At the inner end of a quadcopter's arm, this part joins a 25 mm tube to a flat block face, 42 mm wide and 50 mm high, and comes off with the arm. From the centre of that face, looking outward, the block has a 21 mm bore, M5 threads at 11.5 mm right, 18 mm down and 11.5 mm left, 18 mm up, and a 3 mm dowel standing 2.5 mm proud at 11.5 mm left, 18 mm down; the tube begins 2 mm out and has a 2 mm pin hole underneath at 17 mm. The screws carry washers of 9 mm diameter, three 3.4 mm wires run through the middle, and a landing bends the joint with 59 N m. Yearly need: 120.

A flange and a socket in one piece avoid a second joint in the arm's most heavily bent place. It is milled from 7075-T6.

The flange is 42 x 49 x 4 mm. A spigot, 20.9 mm across and 3 mm long, centres it in the block, and its 18 mm bore lets the wires through. The dowel enters a 3.1 mm hole, 3 mm deep, so it sets the angle without jamming and never bottoms.

The socket is 29 mm outside, with a 25.2 mm seat that holds 19.5 mm of tube in epoxy. Its wall of 1.9 mm sees under 60 MPa in a landing. A 6 mm radius blends socket into flange. It would tilt the washers, so a 10 mm spot face is cut at each screw; this stays 1.9 mm clear of the socket's wall. A 2 mm cross hole underneath takes the pin that sets the tube's angle.

CAD program (FreeCAD, mm):

```python
"""Collar B."""

import FreeCAD as App
import Part
from FreeCAD import Vector

CLEAR = {2.5: 2.9, 3: 3.4, 4: 4.5, 5: 5.5}  # clearance holes
LEAD_IN = 0.4
TUBE_D = 25
TUBE_SEAT = TUBE_D + 0.2  # 0.1 a side for epoxy
CLOCK_D = 2
BLOCK_W = 42
SHOULDER, SHOULDER_BORE = 2, 21  # the tube stops on the shoulder, 2 mm out; 21 is the block's bore
LOCK_Y, LOCK_Z = 11.5, 18
REGISTER_D, REGISTER_BORE, REGISTER_L = SHOULDER_BORE - 0.1, 18, 3  # the collar's spigot centres it in the block
DOWEL_D = 3
DOWEL_HOLE = DOWEL_D + 0.1
DOWEL_DEEP = 3
FLANGE_T, FLANGE_H, FLANGE_R = 4, 49, 3
COLLAR_D, COLLAR_L, COLLAR_BLEND, SPOT_D = 29, 21.5, 6, 10
COLLAR_PIN_X = 17

X = Vector(1, 0, 0)


def lock_places(hand):
    """Across and height of the lower and the upper lock screw."""
    return [(hand * LOCK_Y, -LOCK_Z), (-hand * LOCK_Y, LOCK_Z)]


def dowel_place(hand):
    """Across and height: beside the lower lock screw."""
    return -hand * LOCK_Y, -LOCK_Z


def tube_seat(x, way, depth):
    """A tube's seat with its lead-in, from the face at x."""
    r = TUBE_SEAT / 2
    axis = Vector(way, 0, 0)
    lead_in = Part.makeCone(r + LEAD_IN, r, LEAD_IN, Vector(x, 0, 0), axis)
    bore = Part.makeCylinder(r, depth - LEAD_IN, Vector(x + way * LEAD_IN, 0, 0), axis)
    return lead_in.fuse(bore)


hand = -1

seat = tube_seat(COLLAR_L, -1, COLLAR_L - SHOULDER)

flange = Part.makeBox(FLANGE_T, BLOCK_W, FLANGE_H, Vector(0, -BLOCK_W / 2, -FLANGE_H / 2))
flange = flange.makeFillet(FLANGE_R, [e for e in flange.Edges if abs(e.Length - FLANGE_T) < 1e-6])

part = flange.fuse(Part.makeCylinder(COLLAR_D / 2, COLLAR_L, Vector(0, 0, 0), X)).removeSplitter()
root = [
    e for e in part.Edges
    if isinstance(e.Curve, Part.Circle)
    and abs(e.Curve.Radius - COLLAR_D / 2) < 1e-6
    and abs(e.CenterOfMass.x - FLANGE_T) < 1e-6
]
part = part.makeFillet(COLLAR_BLEND, root)

part = part.fuse(Part.makeCylinder(REGISTER_D / 2, REGISTER_L, Vector(-REGISTER_L, 0, 0), X)).removeSplitter()
part = part.cut(Part.makeCylinder(REGISTER_BORE / 2, REGISTER_L + COLLAR_L, Vector(-REGISTER_L, 0, 0), X))
part = part.makeChamfer(LEAD_IN, [e for e in part.Edges if abs(e.CenterOfMass.x + REGISTER_L) < 1e-6])

cuts = []
for y, z in lock_places(hand):
    cuts.append(Part.makeCylinder(CLEAR[5] / 2, COLLAR_L, Vector(0, y, z), X))
    cuts.append(Part.makeCylinder(SPOT_D / 2, COLLAR_BLEND, Vector(FLANGE_T, y, z), X))
y, z = dowel_place(hand)
cuts.append(Part.makeCylinder(DOWEL_HOLE / 2, DOWEL_DEEP, Vector(0, y, z), X))
cuts.append(Part.makeCylinder(CLOCK_D / 2, COLLAR_D, Vector(COLLAR_PIN_X, 0, 0), Vector(0, 0, -1)))
cuts.append(seat)
for tool in cuts:
    part = part.cut(tool)

result = part.removeSplitter()
Part.show(result)
```
